Behind the front panel of a delivery robot sit three cameras. Design the dark window that hides them and closes the panel's opening.

The opening is an oval slot, 462 x 60 mm as seen from the front; its centre is the datum. The panel's inner face, on which the window lies, is an arc of radius 892 mm that turns into corners of radius 92 from x ±193. It leans back 1.2 degrees.

Flat tinted panes for the cameras will be set into the window: one 100.6 x 35.6 mm with 4.8 mm corners in the middle, and round ones 26.6 across at x ±188. Plugs that let the body breathe need 8 mm holes at x ±217.

Stones, hail and cleaning cloths will hit it. One a robot, 60 a year.

The window has to follow the panel round its corners, where it turns about 45 degrees, so a flat sheet won't do. I form it from 3 mm tinted polycarbonate, which stands stones better than acrylic.

It lies inside the panel with 0.2 mm for glue. At 476 x 80 mm as seen from the front, it laps the slot by 10 mm above and below and 7 mm at the ends, for the bond.

Forming bends the view, so no camera looks through the formed sheet. A 101 x 36 mm opening and two of 27 mm are routed for the flat panes, each 0.2 mm larger all round for glue. The breather holes lie on the curved corners and are drilled square to the surface there, so that the plugs' rims seat evenly.

CAD program (FreeCAD, mm):

```python
"""Window, where it sits in the robot: z = 0 is the ground, the front is -y, and the slot's centre, the brief's datum, lies at x = 0, z = 588."""

import FreeCAD as App
import Part
from FreeCAD import Vector
from math import cos, hypot, radians, sin, sqrt, tan

WALL = 3  # formed panels
GLUE = 0.2  # bond line
SEAM = 1
HALF_W, HALF_L = 280, 365
BOW_R, SIDE_R, CORNER_R = 900, 4500, 100
WAIST_Z = 360
SHELL_TOP = 695
SHELL_LEAN = 1.2
WINDOW, WINDOW_Z, WINDOW_LAP = (462, 60), 588, 10
PANE, PORT_X, PORT_D, VENT_X, VENT_D = (101, 36), 188, 27, 217, 8
FRONT = Vector(0, -1, 0)


def shell_inset(z, wall=0):
    return (z - WAIST_Z) * tan(radians(SHELL_LEAN)) + wall


def corner_centre():
    """The centre of the corner arc at +x, +y, the same for every inset."""
    dx, dy = SIDE_R - HALF_W, BOW_R - HALF_L
    d = hypot(dx, dy)
    side, bow = SIDE_R - CORNER_R, BOW_R - CORNER_R
    a = (side**2 - bow**2 + d**2) / (2 * d)
    h = sqrt(side**2 - a**2)
    return Vector(-dx + (a * dx + h * dy) / d, (h * dx - a * dy) / d, 0)


def plan(inset, z):
    """The body's outline seen from above."""
    centre = corner_centre()
    to_side = (centre - Vector(HALF_W - SIDE_R, 0, 0)).normalize()
    to_bow = (centre - Vector(0, HALF_L - BOW_R, 0)).normalize()
    to_middle = (to_side + to_bow).normalize()
    r = CORNER_R - inset
    a, b, c = [centre + Vector(way.x * r, way.y * r, 0) for way in (to_side, to_middle, to_bow)]
    w, l = HALF_W - inset, HALF_L - inset
    points = [
        (a.x, a.y), (b.x, b.y), (c.x, c.y), (0, l),
        (-c.x, c.y), (-b.x, b.y), (-a.x, a.y), (-w, 0),
        (-a.x, -a.y), (-b.x, -b.y), (-c.x, -c.y), (0, -l),
        (c.x, -c.y), (b.x, -b.y), (a.x, -a.y), (w, 0),
        (a.x, a.y),
    ]
    points = [Vector(x, y, z) for x, y in points]
    return Part.Wire([Part.Arc(*points[i:i + 3]).toShape() for i in range(0, 16, 2)])


def shell_body(wall, past=0):
    heights = (WAIST_Z + SEAM / 2 - past, SHELL_TOP - SEAM / 2 + past)
    return Part.makeLoft([plan(shell_inset(z, wall), z) for z in heights], True, True)


def on_window(x):
    """On the window's outer face, square to it: the point and the normal."""
    centre = corner_centre()
    side = 1 if x > 0 else -1
    r = CORNER_R - shell_inset(WINDOW_Z, WALL + GLUE)
    across = x - side * centre.x
    along = -sqrt(r**2 - across**2)
    lean = radians(SHELL_LEAN)
    point = Vector(x, -centre.y + along, WINDOW_Z)
    normal = Vector(across / r * cos(lean), along / r * cos(lean), sin(lean))
    return point, normal


def camera_openings():
    depth = HALF_L + 5
    pane = Part.makeBox(PANE[0], depth, PANE[1], Vector(-PANE[0] / 2, -depth, WINDOW_Z - PANE[1] / 2))
    pane = pane.makeFillet(5, [e for e in pane.Edges if e.BoundBox.YLength > depth / 2])
    ports = [Part.makeCylinder(PORT_D / 2, depth, Vector(x, 0, WINDOW_Z), FRONT) for x in (-PORT_X, PORT_X)]
    return [pane] + ports


window = shell_body(WALL + GLUE).cut(shell_body(2 * WALL + GLUE, 5))
width, height = WINDOW[0] + 2 * WINDOW_LAP - 6, WINDOW[1] + 2 * WINDOW_LAP
window = window.common(Part.makeBox(width, HALF_L, height, Vector(-width / 2, -1.5 * HALF_L, WINDOW_Z - height / 2)))
for opening in camera_openings():
    window = window.cut(opening)
for x in (-VENT_X, VENT_X):
    point, normal = on_window(x)
    window = window.cut(Part.makeCylinder(VENT_D / 2, 4 * WALL, point - normal * (2 * WALL), normal))

result = window
Part.show(result)
```
